This part hangs a piston lift under the deck of a metal printer. Distances count from the axis of the piston's barrel, heights from the deck's underside.

- Deck: 20 mm aluminium, flat below.
- Lift's back plate: 15 mm thick and 144 mm wide, 160 to 175 mm from the axis. A 12 mm rib behind it reaches to 220 mm. Both end 12 mm below the deck.
- Load: 400 N downward on the barrel's axis, and 2172 N if the piston jams and the lift motor gives its peak torque.
- The lift's rails must stand parallel to the barrel. A lift that has been taken off must return to its place.
- The lift motor stands 78 to 138 mm from the axis. For service it is drawn up until it almost touches the deck, and its way must stay free.
- A second lift hangs alongside, 147 mm from centre to centre.
- Cabinet air, some metal dust.
- 120 a year, two to a machine.

The load hangs far in front of the joint, so the head tries to tip about its rear edge at 220 mm. I put the front pair of deck screws at 150 mm, 70 mm ahead of that edge. A jammed piston then pulls them with 2172 × 220 / 70 = 6.8 kN, or 3.4 kN for each M6. That is well under the 9 kN or so to which an M6 of class 8.8 is tightened, so the joint stays shut.

The head starts at 140 mm, 2 mm clear of the motor's way up. Its width of 144 mm leaves 3 mm to the neighbouring lift.

Five M6 screws go down into plate and rib. Their heads must not touch the deck: 5.5 mm of metal under the head, 6 mm of head and 0.5 mm of air fill the 12 mm.

Two 6 mm dowels, 80 mm apart, bring the lift back to its place under the deck. Two 5 mm holes fit dowels in the plate's edge. It is milled from aluminium plate, with parallel faces, because any wedge between them would tilt the rails.

The part in CadQuery (millimetres):

```python
"""Lift head. x and y count from the barrel's axis, z from the floor under the machine: the deck's underside is z = 525."""

import cadquery as cq


def span(size, middle=0):
    return middle - size / 2, middle + size / 2


def mid(ends):
    return (ends[0] + ends[1]) / 2


CLEARANCE = {3: 3.4, 4: 4.5, 5: 5.5, 6: 6.6, 8: 9}
CAP_HEAD = {3: 5.5, 4: 7, 5: 8.5, 6: 10, 8: 13}
PRESS, SLIP = 0.02, 0.03  # a dowel's seats are reamed so much under and over size
LEAD = 0.5
DECK_Z = (525, 545)
LIFT_X = (160, 175)
LIFT_WIDTH = 144
LIFT_Z = (90, DECK_Z[0] - 12)
THICKNESS = DECK_Z[0] - LIFT_Z[1]
LIFT_DOWEL, LIFT_DOWELS = 6, [(205, y) for y in span(80)]
JOINT_DOWEL = 5
HEAD_DOWELS = [(mid(LIFT_X), y) for y in span(80)]
BOLT = 6
HEAD_GRIP = 5.5
HEAD_BOLTS = [(mid(LIFT_X), y) for y in (-58, -22, 22, 58)] + [(205, 0)]
HANGER_BOLTS = [(x, y) for x in (150, 205) for y in span(116)]

lift_dowel_seat = LIFT_DOWEL - PRESS
joint_dowel_seat = JOINT_DOWEL + SLIP

result = (
    cq.Workplane("XY", origin=(140, 0, LIFT_Z[1]))
    .box(220 - 140, LIFT_WIDTH, THICKNESS, centered=(False, True, False))
    .edges("|Z")
    .fillet(5)
    # The clearance holes of the joints, and the lift's dowel seats with a lead-in
    .faces(">Z")
    .workplane(origin=(0, 0, 0))
    .pushPoints(HEAD_BOLTS)
    .cboreHole(CLEARANCE[BOLT], CAP_HEAD[BOLT] + 1, THICKNESS - HEAD_GRIP)
    .pushPoints(HANGER_BOLTS)
    .hole(CLEARANCE[BOLT])
    .pushPoints(LIFT_DOWELS)
    .cskHole(lift_dowel_seat, lift_dowel_seat + 2 * LEAD, 90)
    # The joint's dowel seats, with their lead-in underneath
    .faces("<Z")
    .workplane(origin=(0, 0, 0))
    .pushPoints(HEAD_DOWELS)
    .cskHole(joint_dowel_seat, joint_dowel_seat + 2 * LEAD, 90)
)
```
